We need a seal between the ground end of a ceramic fuse body and the aluminium plate screwed onto it. It keeps in quartz sand with grains from 0.2 mm and, when the fuse blows, hot gas.

All positions are from the centre of the body's end face.

- **Body:** 29.5 x 46 mm with 5 mm corners and a 0.4 mm edge chamfer. Its cavity is 19 x 35 mm with 9 mm corners, centred.
- **Plate:** flat over 28.5 x 45 mm with 4.5 mm corners, centred.
- **Screws:** four, 2.9 mm in diameter, at (±9.75, ±18). They close the joint to 0.4 mm.
- **Blade foot:** 12 x 18.5 mm, centred 1.5 mm below the datum. It must sit on the plate's bare metal.

The joint runs at about 100 °C at full load. Each fuse has one at both ends, so 400,000 a year.

Ceramic under metal needs something soft that spreads the screws' load and stands the heat. Rubber would suffer in the hot gas, so I choose compressible mineral-fibre felt. At 0.5 mm free thickness it is squeezed by a fifth when the joint closes to 0.4 mm.

The outline follows the plate's flat area, 28.5 x 45 mm. The window matches the cavity, which leaves the blade's foot clear to seat on metal.

The narrowest web lies between a screw hole and the window's corner. I make the holes only 3 mm, a close fit on the screws, which can cut their own room in the fibre. That leaves 2.8 mm of web there and 3 mm to the outer edge, enough to cut and handle.

The shape is symmetrical both ways, so it fits either end and either way up. One stroke of a steel-rule die cuts it.

The part in FreeCAD (millimetres):

```python
"""Gasket. The origin is the centre of the blade's foot, 1.5 mm below the centre of the body's end face; y points up."""

import FreeCAD as App
import Part
from FreeCAD import Vector

BODY_W = 29.5
BODY_H = 46
BODY_R = 5
CAVITY_W, CAVITY_H, CAVITY_R = 19, 35, 9
AXIS_Z = 21.5
SCREW_PITCH = (BODY_W - 2 * BODY_R, BODY_H - 2 * BODY_R)
MID_Y = BODY_H / 2 - AXIS_Z
SCREWS = [(i * SCREW_PITCH[0] / 2, MID_Y + j * SCREW_PITCH[1] / 2) for i in (-1, 1) for j in (-1, 1)]
PLATE_INSET = 0.5
PLATE_W, PLATE_R = BODY_W - 2 * PLATE_INSET, BODY_R - PLATE_INSET
GASKET_T = 0.5
GASKET_HOLE_D = 3  # the screws cut their own room in the fibre


def rounded_plate(w, h, r):
    box = Part.makeBox(w, h, GASKET_T, Vector(-w / 2, MID_Y - h / 2, 0))
    upright = [e for e in box.Edges if e.BoundBox.ZLength > GASKET_T / 2]
    return box.makeFillet(r, upright)


cavity = rounded_plate(CAVITY_W, CAVITY_H, CAVITY_R)
holes = [Part.makeCylinder(GASKET_HOLE_D / 2, GASKET_T, Vector(x, y, 0)) for x, y in SCREWS]

gasket = rounded_plate(PLATE_W, BODY_H - 2 * PLATE_INSET, PLATE_R).cut([cavity] + holes)

result = gasket
Part.show(result)
```
